A servo motor needs a rear bracket that fixes its shaft endwise and carries the encoder. Measure from the housing's rear end face, forward positive.

- Housing: bore 73, O-ring cord 1.5; four M4 screws at (35.5, −21) and its quarter turns arrive from the front, tips at −5.5, and must find their threads here.
- Bearing 35 × 11 from 2 to 13, held by a flat ring up to 48 across with three M3 screws on a 41 mm circle.
- Encoder holder: centres on a 49 mm diameter, seats at 3.4, spans 65.4 across its ears, two M2.5 screws at x ±29.5.
- Cover: four M3 screws at (34.5, 20) and its quarter turns, a flat gasket outside 67 mm diameter, and a 1.4 mm skirt round the bracket, flush with the 80 mm housing and notched 5 mm to each side of every M4 screw.
- Potted windings begin at 15. The phase socket and its plug stand out of them, back to 10.7, from y −22.4 outward and between x −5.4 and 7.3.

The bearing brings 131 N radially and 273 N rearward. 50,000 a year.

So many seats on one axis suit a die casting in A380, turned from both sides. The flange is 5.5 mm thick, which gives the M4 screws 5.5 mm of thread. It is inset 1.7 mm for the cover's skirt, with a round lug of 7.8 mm at each screw.

A dish, 67 mm across and 8.9 deep, lets the encoder sink into the bracket and saves length. Its floor is a 2.6 mm web. From the web a boss of 41 mm reaches forward round the bearing and ends in a 1.5 mm lip at 14.5, half a millimetre short of the potting. It clears the phase socket by 2.2 mm, since none of its screw bosses points to −y.

The bearing's seat is 10.8 mm deep for an 11 mm ring, so the ring stands 0.2 mm proud and the clamping ring bears on it first. The turned pad round the seat is 49 mm across and stands 1.2 mm above the web. It centres the encoder holder on the same axis as the bearing.

The model, in CadQuery:

```python
"""Rear bracket. Origin: the middle of the face that bears on the housing"""

import math
import cadquery as cq

FRAME = 80
LOBE, LOBE_R = 51, 3
FLUTE_D, FLUTE_BLEND = 79.8, 5
HOUSING_Z = 25
LEAD_IN = 0.5
SLIP = 0.04  # comes off each spigot
CAST_DRAFT = 1.5
CORE_DRAFT = 3
TIE_X, TIE_Y = 35.5, -21
TIE_D = 4
REAR_BORE = 73
GROOVE_W = 2.1
GROOVE_DEEP = 1.2
REAR_BEARING, REAR_BEARING_Z = (15, 35, 11, 21.4), 27
CLAMP_PCD = 41
CLAMP_PINCH = 0.2
CAST_R = 1
REAR_FLANGE_T, REAR_INSET, LUG_D, REAR_SPIGOT_L = 5.5, 1.7, 7.8, 6
DISH_D, PAD_D, PAD_H = 67, 49, 1.4
REAR_BOSS_D, LIP_T, LIP_D, SCREW_BOSS_D, EAR_BOSS_D, EAR_BOSS_H = 41, 1.5, 30, 7, 6, 3.5
WEB_Z = REAR_BEARING_Z + PAD_H
EAR_PCD = 59
COVER_SCREW_X = 34.5
COVER_SCREW_Y = 20


def polar(radius, angle):
    return radius * math.cos(math.radians(angle)), radius * math.sin(math.radians(angle))


def rise(run, angle):
    return run * math.tan(math.radians(angle))


def quarters(x, y):
    """The same place in each of the four lobes."""
    return [(x, y), (-y, x), (-x, -y), (y, -x)]


def thirds(pcd):
    return [polar(pcd / 2, 90 + 120 * k) for k in range(3)]


TIES = quarters(TIE_X, TIE_Y)
COVER_SCREWS = quarters(COVER_SCREW_X, COVER_SCREW_Y)
EARS = [(EAR_PCD / 2, 0), (-EAR_PCD / 2, 0)]


def outline(inset=0.0):
    """The section that housing, cover and brackets share: four lobes, and flutes that clear the mounting screws."""
    across, lobe = FRAME - 2 * inset, LOBE - 2 * inset
    return (
        cq.Sketch()
        .rect(across, lobe)
        .rect(lobe, across)
        .circle(FLUTE_D / 2 - inset)
        .clean()
        .reset()
        .vertices()
        .filter(lambda v: max(abs(v.X), abs(v.Y)) < across / 2 - 1)
        .fillet(FLUTE_BLEND + inset)
        .reset()
        .vertices()
        .filter(lambda v: max(abs(v.X), abs(v.Y)) > across / 2 - 0.01)
        .fillet(max(LOBE_R - inset, 1))
        .reset()
    )


def revolved(*points):
    """A closed profile of (radius, z), revolved about the axis."""
    return cq.Workplane("XZ").polyline(points).close().revolve(360, (0, 0, 0), (0, 1, 0))


def spigot(bore, root, end):
    """A bracket's spigot from its shoulder to its end, with the O-ring's groove and a lead-in, as (radius, z)."""
    r, way = (bore - SLIP) / 2, math.copysign(1, end - root)
    near, far = ((root + end) / 2 + side * way * GROOVE_W / 2 for side in (-1, 1))
    floor = bore / 2 - GROOVE_DEEP
    return [(r, root), (r, near), (floor, near), (floor, far), (r, far), (r, end - way * LEAD_IN), (r - LEAD_IN, end)]


REAR_PAD = REAR_BEARING_Z - HOUSING_Z + CLAMP_PINCH
REAR_WEB = WEB_Z - HOUSING_Z
REAR_FLOOR = REAR_BEARING_Z - HOUSING_Z + REAR_BEARING[2]
REAR_TOP = REAR_FLOOR + LIP_T


def rear_flange():
    """The rear bracket's flange: it lies inside the cover's skirt, and a lug for each frame screw shows in a notch."""

    def beside_lug(v):
        on_lug = any(abs(math.dist((v.X, v.Y), tie) - LUG_D / 2) < 0.01 for tie in TIES)
        return on_lug and min(abs(abs(c) - half + REAR_INSET) for c in (v.X, v.Y) for half in (FRAME / 2, LOBE / 2)) < 0.01

    return (
        outline(REAR_INSET)
        .push(TIES)
        .circle(LUG_D / 2)
        .reset()
        .clean()
        .vertices()
        .filter(beside_lug)
        .fillet(CAST_R)
        .reset()
    )


def rear_bosses():
    """On the web's inner side: the bearing boss with its three screw bosses, and a boss for each of the holder's screws."""
    boss = (
        cq.Sketch()
        .circle(REAR_BOSS_D / 2)
        .push(thirds(CLAMP_PCD))
        .circle(SCREW_BOSS_D / 2)
        .reset()
        .clean()
        .vertices()
        .filter(lambda v: abs(math.hypot(v.X, v.Y) - REAR_BOSS_D / 2) < 0.01 and abs(v.Y) > 0.01)
        .fillet(2 * CAST_R)
        .reset()
    )
    base = cq.Workplane("XY", origin=(0, 0, REAR_SPIGOT_L))
    bosses = (
        base.circle(DISH_D / 2 + 2)
        .extrude(-1)
        .union(
            cq.Workplane("XY", origin=(0, 0, REAR_SPIGOT_L))
            .placeSketch(boss)
            .extrude(REAR_TOP - REAR_SPIGOT_L, taper=CORE_DRAFT)
        )
        .union(
            cq.Workplane("XY", origin=(0, 0, REAR_SPIGOT_L))
            .pushPoints(EARS)
            .circle(EAR_BOSS_D / 2)
            .extrude(EAR_BOSS_H, taper=CORE_DRAFT)
        )
    )
    web = bosses.faces("|Z").filter(lambda f: abs(f.Center().z - REAR_SPIGOT_L) < 0.01).val()
    return bosses.newObject([edge for root in web.innerWires() for edge in root.Edges()]).fillet(CAST_R)


def rear_dish(floor=REAR_WEB):
    """The hollow that the encoder stands in, from the axis to the rim of its floor, as (radius, z)."""
    return [(0, -REAR_FLANGE_T), (DISH_D / 2, -REAR_FLANGE_T), (DISH_D / 2 - rise(REAR_FLANGE_T + floor, CORE_DRAFT), floor)]


seat = REAR_BEARING[1] / 2
bracket = (
    cq.Workplane("XY")
    .placeSketch(rear_flange())
    .extrude(-REAR_FLANGE_T, taper=CAST_DRAFT)
    .union(revolved((0, 0), *spigot(REAR_BORE, 0, REAR_SPIGOT_L), (0, REAR_SPIGOT_L)))
    .union(rear_bosses())
    .cut(revolved(*rear_dish(), (PAD_D / 2, REAR_WEB), (PAD_D / 2, REAR_PAD), (seat + LEAD_IN, REAR_PAD), (seat, REAR_PAD + LEAD_IN), (seat, REAR_FLOOR),
                  (LIP_D / 2, REAR_FLOOR), (LIP_D / 2, REAR_TOP), (0, REAR_TOP)))
    .copyWorkplane(cq.Workplane("XY", origin=(0, 0, REAR_TOP)))
    .pushPoints(TIES)
    .hole(TIE_D)
    .pushPoints(COVER_SCREWS + thirds(CLAMP_PCD))
    .hole(3)
    .pushPoints(EARS)
    .hole(2.5)
)

result = bracket
```
